The point of a grapple's tine digs into scrap and takes up to 22 kN at its tip, of which about 11.4 kN bends it and the rest pushes along it. It continues a 9.53 mm wear-steel shell, flush underneath, from an end 158 mm wide with a central notch of 24.4 × 10.2 mm; a backing plate runs 65 mm on beneath it. The shell's end lies 117 mm from the grapple's vertical axis and slopes 16 degrees down toward it, and five such points, 72 degrees apart, must close without touching; we use 600 a year, outdoors and in grit.

Five points that meet at one axis must each be a 72 degree wedge in plan, so the outline is a short, broad triangle, 155 mm wide at the shell. I let it run 108 mm from the shell, which stops it about 12 mm short of the axis. The flanks keep 10 mm from the neighbours' all the way, and the tip ends 4.6 mm wide.

The plate is 15.88 mm wear steel, thicker than the shell so that there is more to wear away. Flush underneath, it rises 6.35 mm into the bowl. The weakest place is where the backing ends, 43 mm from the tip: 11.4 kN × 43 mm over a section 65 mm wide gives about 180 MPa.

A tongue 24 mm wide and 10 mm long drops into the shell's notch and centres the tooth while it is welded. The joint is preheated, as the plate is hard. The laser cuts the whole outline, and the edge is left square.

CAD program (CadQuery, mm):

```python
"""Tooth. Butt-welded to the shell, flush with it underneath.

Drawn flat: x runs from the shell's end to the tip, and the underside lies at z = 0.
"""

from math import cos, radians, sin, tan
import cadquery as cq

TINES = 5
PITCH = 360 / TINES
PIVOT_R = 210
THICK = 15.88
MEDIUM = 9.53
SHELL_T, TOOTH_T = MEDIUM, THICK
BOWL, BOWL_R = (-40, -403), 234  # centre and inner radius of the shell's roll
ROLL_TO = -74
POINT_L = 122
TOOTH_L = 108
TOOTH_RISE = TOOTH_T - SHELL_T  # of the tooth over the shell, inside the bowl
SEAM = 10  # between two shells
TONGUE_W = 24
TONGUE_L = 10


def polar(centre, r, angle):
    return (centre[0] + r * cos(radians(angle)), centre[1] + r * sin(radians(angle)))


def seam_half_width(down, rise=0):
    """Half the tine's width so far below the roll, and so far above the shell's lower flat."""
    radius = PIVOT_R + polar(polar(BOWL, BOWL_R - rise, ROLL_TO), down, ROLL_TO - 90)[0]
    return radius * tan(radians(PITCH / 2)) - SEAM / 2 / cos(radians(PITCH / 2))


tongue = cq.Workplane("XY").rect(2 * TONGUE_L, TONGUE_W).extrude(TOOTH_T)

tooth = (
    cq.Workplane("XY")
    .polyline([(x, s * seam_half_width(POINT_L + x, TOOTH_RISE)) for x, s in ((0, -1), (TOOTH_L, -1), (TOOTH_L, 1), (0, 1))])
    .close()
    .extrude(TOOTH_T)
    .union(tongue)
)

result = tooth
```
